- Joins a motor shaft to the loose friction disc of its holding brake. The disc must slide along it but hardly turn on it.
- Datum: the shaft's shoulder; distances run to the rear. The seat is 17.98 mm across, and a circlip groove begins at 20 mm.
- Key 6 x 6 x 14 mm, sunk 3.5 mm into the shaft.
- The disc has a square hole, 32.06 mm with 3 mm corner radii, and is 4 mm thick there, from 8.5 to 12.5 mm. It moves 0.2 mm in use.
- A fixed plate with a 44 mm bore surrounds the shaft from 5.2 to 8 mm.
- Torque 15 N m, in both directions.
- The brake is pushed on from the rear, unseen, with 24 V on its coil so that the springs let go of the disc, which then lies up to 1 mm off centre.
- 20,000 are needed each year.

Blind assembly decides the rear end. From 15.5 mm back the hub tapers to a 28 mm nose, which enters the 32 mm square with 2 mm to spare on each side and lifts the disc to the centre. The shaft is then turned until the square slips on.

The square is 32 mm over its flats, 0.06 mm under the disc's hole. Its corners are cut by the 41 mm turned outside, so they miss the hole's radii. They are whole from 6 to 13 mm, which covers the disc and its stroke. The 41 mm collar in front passes through the fixed plate with 1.5 mm all round.

I turn it from C45 bar, with bore and nose in one holding, then mill the square and broach the keyway. On the key's 8 mm of straight side, 15 N m presses with about 85 MPa, which C45 carries. The keyway lies behind a flat, with 4.2 mm of metal over it. Along the nose this thins to 1.9 mm at the tip, which takes no torque from the disc.

CAD program (FreeCAD, mm):

```python
"""Brake hub. z = 0 lies on the shaft's shoulder, and the rear is toward -z."""

import FreeCAD as App
import Part
from FreeCAD import Vector

HUB_SEAT_D = 18
HUB_L = 20
HUB_FLATS = 32
HUB_D = 41
HUB_COLLAR_L, HUB_RAMP_L, HUB_NOSE_D, HUB_NOSE_L = 6, 2.5, 28, 4.5
HUB_KEY_W = 6
HUB_KEYWAY = 2.8


def section(*points):
    """A half section (r, z) to revolve about z."""
    corners = [Vector(r, 0, z) for r, z in points]
    return Part.Face(Part.makePolygon(corners + corners[:1]))


def mouth(d, z, way, size):
    """The lead-in of a bore that starts at z and runs along way."""
    return [(d / 2 + size, z), (d / 2, z + way * size)]


HUB_OUTSIDE = [(HUB_D / 2 - 1, 0), (HUB_D / 2, -1), (HUB_D / 2, HUB_NOSE_L + HUB_RAMP_L - HUB_L), (HUB_FLATS / 2 - 0.1, HUB_NOSE_L - HUB_L), (HUB_NOSE_D / 2, -HUB_L)]

profile = section(*mouth(HUB_SEAT_D, 0, -1, 0.4)[::-1], *HUB_OUTSIDE, *mouth(HUB_SEAT_D, -HUB_L, 1, 0.4))
hub = profile.revolve(Vector(0, 0, 0), Vector(0, 0, 1), 360)

flats = Part.makeCylinder(HUB_D, HUB_L, Vector(0, 0, -HUB_COLLAR_L - HUB_L))
flats = flats.cut(Part.makeBox(HUB_FLATS, HUB_FLATS, 3 * HUB_L, Vector(-HUB_FLATS / 2, -HUB_FLATS / 2, -2 * HUB_L)))
hub = hub.cut(flats)

keyway = Part.makeBox(HUB_SEAT_D / 2 + HUB_KEYWAY, HUB_KEY_W, 3 * HUB_L, Vector(0, -HUB_KEY_W / 2, -1.5 * HUB_L))
hub = hub.cut(keyway)

result = hub.removeSplitter()
Part.show(result)
```
